- Half of a swinging arm that carries a robot vacuum's right wheel, motor and greased gears. Datum: pivot axis; x toward the axle, y up, z outward from the motor's front face; mm.
- Motor: 24.4 × 30.8, toward -z; pilot 6.4, two M3 holes at y ±8.5.
- Pivot bearing in an ABS cover: 28.3 bore, z -21.3 to -18.7.
- Axle at x 54.5 in two 4 × 8 × 4 bushes, z -9.5 to -5.5 and -2 to 2. The wheel (65 across, z -17 to -1) carries 12 N, its tread centred on z -8.4. Its hub has a skirt, 13.5 inside, open toward the case.
- Gear pins 2 × 15, from z 0.7, at x 10.5, 22.5, 38.1. Gear on the axle: 24.3 across.
- Lid meets it at z 8; joints at (17, ±11.4), (72.5, 0).
- Upper stop: a ceiling at y 16.3 over the axle.
- Lower stop, after a drop of 24°: the front end of a slot in the cover, at (11.7, 18.9), through which the spring's lug stands.
- Spring: 16 N along x at (0, 30), z 6.25.
- Hair and dust. 100,000 yearly.

The case sees grease inside and turns in an ABS bearing outside, so I mould it in PA6, with a 2 mm floor and walls.

A sleeve round the motor is also the arm's journal, 28 mm across. That puts the pivot on the motor's axis, so the motor hardly moves as the arm swings. The sleeve is about 1.4 mm thick at the journal.

The bushes sit in a 12.4 mm boss that reaches into the wheel's hub, inside its skirt, where hair has a long way to go. The tread's middle lies 0.9 mm from the middle of the bush at the boss's end, which therefore takes 12 × 8.4/7.5 = 13 N of the wheel's load. The other bush mainly takes the gear's push. The seats are 0.1 mm tight.

The gear pins press into blind holes. The spring's lug is 3.5 mm thick and about 11 mm wide at its root: 16 N × 16 mm/(3.5 × 11²/6) = 4 MPa. The rounded end above the axle meets the ceiling, and the lug's front edge meets the lower stop.

The model, in FreeCAD:

```python
"""Right gear case."""

import math
import FreeCAD as App
import Part
from FreeCAD import Vector

THIN = 2  # small housings
DRAFT = 1  # degrees
FINE = 0.6  # draft of ribs, bores and seats
SMALL = dict(pilot=1.75, deep=11.5, clear=2.5, boss=4.8, head=4.2)  # 2.2 thread-forming screw
SIDES = (1, -1)  # above and below the motor's axis
WHEEL_STAGES = [(0.5, 12, 30), (0.5, 12, 36), (0.6, 12, 40), (0.8, 12, 29)]  # module, pinion, wheel: 60 to 1
STATIONS = [sum(m * (a + b) / 2 for m, a, b in WHEEL_STAGES[:k]) for k in range(5)]  # the gears' places along the arm
ARM = STATIONS[-1]
CASE_X, CASE_SPLIT, CASE_W, CASE_R = 122, 8, 16.4, (15.2, 16.3)  # gear case
GEAR_LEVELS = [(2.7, 5.7), (6.2, 9.2), (9.8, 13.5)]  # from the case's inner side
CASE_SCREWS = [(17, 11.4), (17, -11.4), (ARM + 18, 0)]
PIN_D = 2  # gear pins
JOURNAL_D = 28
COVER_X = (103.3, 139.2)
COVER_WALL = 2.6
LUG_R = 30
LUG_T = 3.5
MOTOR_370 = dict(d=24.4, long=30.8, boss=6.4, boss_h=1.5, shaft=2, out=6, tail=8, screws=17, thread=3, tabs=4)


def tan(degrees):
    return math.tan(math.radians(degrees))


def polar(r, degrees, at=(0, 0), z=0):
    return Vector(at[0] + r * math.cos(math.radians(degrees)), at[1] + r * math.sin(math.radians(degrees)), z)


def discs(d, places, z0, z1, draft=DRAFT):
    """Discs of diameter d at level z0, drawn to z1 with their sides leaning in by the draft."""
    height, way = abs(z1 - z0), Vector(0, 0, math.copysign(1, z1 - z0))
    if not draft:
        return [Part.makeCylinder(d / 2, height, Vector(x, y, z0), way) for x, y in places]
    return [Part.makeCone(d / 2, d / 2 - height * tan(draft), height, Vector(x, y, z0), way) for x, y in places]


def outline(points, z, inset=0):
    """A convex polygon, listed anticlockwise, with its sides moved in by the inset."""
    points = [Vector(x, y, z) for x, y in points]
    normals = []
    for a, b in zip(points, points[1:] + points[:1]):
        side = b - a
        normals.append(Vector(-side.y / side.Length, side.x / side.Length, 0))
    corners = []
    for p, before, after in zip(points, normals[-1:] + normals[:-1], normals):
        corners.append(p + (before + after) * (inset / (1 + before.dot(after))))
    return Part.makePolygon(corners + corners[:1])


def hull(circles, z, grow=0):
    """The band round circles (x, y, r) that are listed anticlockwise."""
    pairs = list(zip(circles, circles[1:] + circles[:1]))
    normals = [math.degrees(math.atan2(b[1] - a[1], b[0] - a[0]) - math.acos((a[2] - b[2]) / math.dist(a[:2], b[:2]))) for a, b in pairs]
    edges = []
    for (a, b), here, after in zip(pairs, normals, normals[1:] + normals[:1]):
        edges.append(Part.LineSegment(polar(a[2] + grow, here, a, z), polar(b[2] + grow, here, b, z)).toShape())
        edges.append(Part.Arc(*[polar(b[2] + grow, here + (after - here) % 360 * k / 2, b, z) for k in range(3)]).toShape())
    return Part.Wire(edges)


def drafted_hull(circles, z0, z1, grow=0, draft=DRAFT):
    """The band at level z0, drawn to z1 with its sides leaning in by the draft."""
    lean = abs(z1 - z0) * tan(draft)
    return Part.makeLoft([hull(circles, z0, grow), hull(circles, z1, grow - lean)], True, True)


def spun(profile, places=((0, 0),)):
    """A profile of (r, z) turned about the z axis, at each place."""
    points = [Vector(r, 0, z) for r, z in profile]
    face = Part.Face(Part.makePolygon(points + points[:1]))
    solid = face.revolve(Vector(0, 0, 0), Vector(0, 0, 1), 360)
    return [solid.translated(Vector(x, y, 0)) for x, y in places]


def pilots(places, mouth, floor, screw):
    """Cored holes for thread-forming screws, with a lead-in; they have their size half-way down."""
    way, deep = math.copysign(1, floor - mouth), min(abs(floor - mouth), screw["deep"])
    r, lean, end = screw["pilot"] / 2, deep / 2 * tan(FINE), mouth + deep * way
    return spun([(0, mouth), (r + 0.35, mouth), (r + lean, mouth + 0.4 * way), (r - lean, end), (0, end)], places)


SLEEVE_END, SLEEVE_STEP = COVER_X[0] - COVER_WALL - 1 - CASE_X, COVER_X[0] + 0.3 - CASE_X
BUSH_END = -9.5
GEAR_PINS, GEAR_PIN_L = [(x, 0) for x in STATIONS[1:4]], 15
GEAR_PIN_Z = (CASE_W - GEAR_PIN_L) / 2  # blind holes at both ends keep the pins in
CASE_PLAN = [(0, 0, CASE_R[0]), (ARM, 0, CASE_R[1])]


def make_right_gear_case():
    motor = MOTOR_370
    case = drafted_hull(CASE_PLAN, CASE_SPLIT, 0)
    case = case.fuse(drafted_hull([(ARM, 0, 9), (*CASE_SCREWS[2], 4)], CASE_SPLIT, 0)).removeSplitter()
    case = case.cut(drafted_hull(CASE_PLAN, CASE_SPLIT, THIN, -THIN))
    case = case.cut(drafted_hull([(ARM, 0, 7), (*CASE_SCREWS[2], 2)], CASE_SPLIT, THIN))

    bore = motor["d"] / 2 + 0.15
    sleeve = spun([(bore, 0), (JOURNAL_D / 2 + 0.9, 0), (JOURNAL_D / 2 + 0.7, SLEEVE_STEP), (JOURNAL_D / 2, SLEEVE_STEP), (JOURNAL_D / 2 - 0.04, SLEEVE_END), (bore + 0.23, SLEEVE_END)])
    case = case.fuse(sleeve).removeSplitter()
    case = case.fuse(discs(12.4, [(ARM, 0)], 0, BUSH_END, FINE)).removeSplitter()
    seat = [(4.3, 0), (4.05, 0.4), (3.95, 1.1), (3.95, 4)]  # of a 4 x 8 x 4 bush, from its mouth
    case = case.cut(spun([(0, BUSH_END), *[(r, BUSH_END + z) for r, z in seat], (3.05, BUSH_END + 4), (3, THIN - 4), *[(r, THIN - z) for r, z in seat[::-1]], (0, THIN)], [(ARM, 0)]))

    for at, top in zip(GEAR_PINS, (GEAR_LEVELS[0][0], GEAR_LEVELS[1][0], GEAR_LEVELS[0][0])):
        case = case.fuse(discs(4.8, [at], THIN, top - 0.2, FINE)).removeSplitter()
    case = case.cut(discs(PIN_D - 0.06, GEAR_PINS, GEAR_PIN_Z, CASE_SPLIT, 0))

    case = case.fuse(discs(SMALL["boss"], CASE_SCREWS, CASE_SPLIT, THIN, -FINE)).removeSplitter()
    case = case.cut(pilots(CASE_SCREWS, CASE_SPLIT, THIN - 0.5, SMALL))
    case = case.cut(discs(motor["boss"] + 0.1, [(0, 0)], 0, THIN, 0))
    case = case.cut(discs(motor["thread"] + 0.2, [(0, s * motor["screws"] / 2) for s in SIDES], 0, THIN, 0))

    lug = [(3, CASE_R[0] - 1.2), (3, LUG_R + 3.2), (-3, LUG_R + 3.2), (-8.5, CASE_R[0] - 3.5)]  # lug of the spring
    lug = Part.makeLoft([outline(lug, CASE_SPLIT), outline(lug, CASE_SPLIT - LUG_T, LUG_T * tan(FINE))], True, True)
    case = case.fuse(lug).removeSplitter()
    return case.cut(discs(2.4, [(0, LUG_R)], CASE_SPLIT, 0, FINE))


result = make_right_gear_case()
Part.show(result)
```
